- Two robot links meet face to face and must be drawn together from outside. This piece does that; two of them close one joint.
- Datum: the plane where the faces meet, z = 0, about the joint's axis. The faces reach from radius 50 to 73 mm.
- Lip on the +z side: radius 73 mm. Its back is a 20° cone, 4 mm from the plane at the rim, running down to a neck of radius 68 mm.
- Lip on the -z side: radius 73 mm, flat back 5.5 mm from the plane, neck of radius 68 mm.
- Free length: 11 mm on the +z side, where a housing turns, and 10 mm on the -z side.
- A rubber band with a 176 mm bore goes over the outside.
- Load: 738 N m of torque, and 738 N m of tilt.
- Must open for service with hand tools.
- 6,000 pieces a year.

Each piece is half a ring, turned whole, then halved and drilled. Both halves are alike: one end takes an M6 head, the other has the thread. A 2 mm gap between them leaves room to tighten.

With 10 kN per screw and a friction of 0.15, the cone gives 2π × 10 / (tan 28.5° + 0.15) = 91 kN. Faces and flat flank then hold 91 × 0.15 × (61.5 + 70.5) = 1800 N m. The tilt unloads one side like 2 × 738 / 0.0615 = 24 kN, so the seam stays shut.

The groove clears rims and necks by 0.5 mm, so only the flanks touch. The ring is 18 mm wide, which leaves 3.5 mm of metal behind the flat flank. There 6 × 205 N/mm × 2.75 / 3.5² = 276 MPa. That would bring 6061-T6 to yield; 7075-T6 has margin.

The model, in CadQuery:

```python
"""Large clamp. One half of the V clamp that draws a joint's output onto its neighbour.

The large one has one cone and one flat flank. 10 kN on each screw press the faces with 90 kN; faces and flanks then hold 1800 N m by friction, against the gear's 738."""

from math import radians, tan
import cadquery as cq

r, band = 90, 2
rim, neck, lip, flank, flat_lip = 73, 68, 4, 20, 5.5
clamp_width, clamp_screw, clamp_len, clamp_at, clamp_seat = 18, 6, 25, 79.5, 12
PITCH = 1
CLEAR = 6.6
HEAD = 10.5
CLAMP_SPLIT = 1
edge = 0.3

inner, floor, outer, half = neck + 0.5, rim + 0.5, r - band, clamp_width / 2


def flank_z(radius):
    """The height of the cone flank at a radius."""
    return lip + (rim - radius) * tan(radians(flank))


# The (radius, z) section, half a turn about z
clamp = (
    cq.Workplane("XZ")
    .polyline([
        (inner, -half + edge), (inner + edge, -half),
        (outer - edge, -half), (outer, -half + edge),
        (outer, half - edge), (outer - edge, half),
        (inner + edge, half), (inner, half - edge),
        (inner, flank_z(inner)), (floor, flank_z(floor)),
        (floor, -flat_lip), (inner, -flat_lip),
    ])
    .close()
    .revolve(180, (0, 0, 0), (0, 1, 0))
)

# The gap between the two halves
clamp = clamp.cut(cq.Workplane("XY").box(3 * r, 2 * CLAMP_SPLIT, 2 * clamp_width))

# Clearance hole and open seat for the screw head
seat = cq.Workplane("XZ", origin=(clamp_at, clamp_seat, 0))
clamp = (
    clamp
    .cut(seat.circle(CLEAR / 2).extrude(clamp_seat))
    .cut(seat.circle(HEAD / 2).extrude(-r))
    .cut(
        cq.Workplane("XY")
        .box(r, r, HEAD, centered=(False, False, True))
        .translate((clamp_at, clamp_seat, 0))
    )
)

# Thread at its major diameter, with the drill's run-out below
thread = cq.Workplane("XZ", origin=(-clamp_at, CLAMP_SPLIT, 0))
thread_depth = clamp_len - clamp_seat + 0.5
clamp = (
    clamp
    .cut(thread.circle(clamp_screw / 2).extrude(-thread_depth))
    .cut(thread.circle((clamp_screw - PITCH) / 2).extrude(-(thread_depth + 2 * PITCH)))
)

result = clamp
```
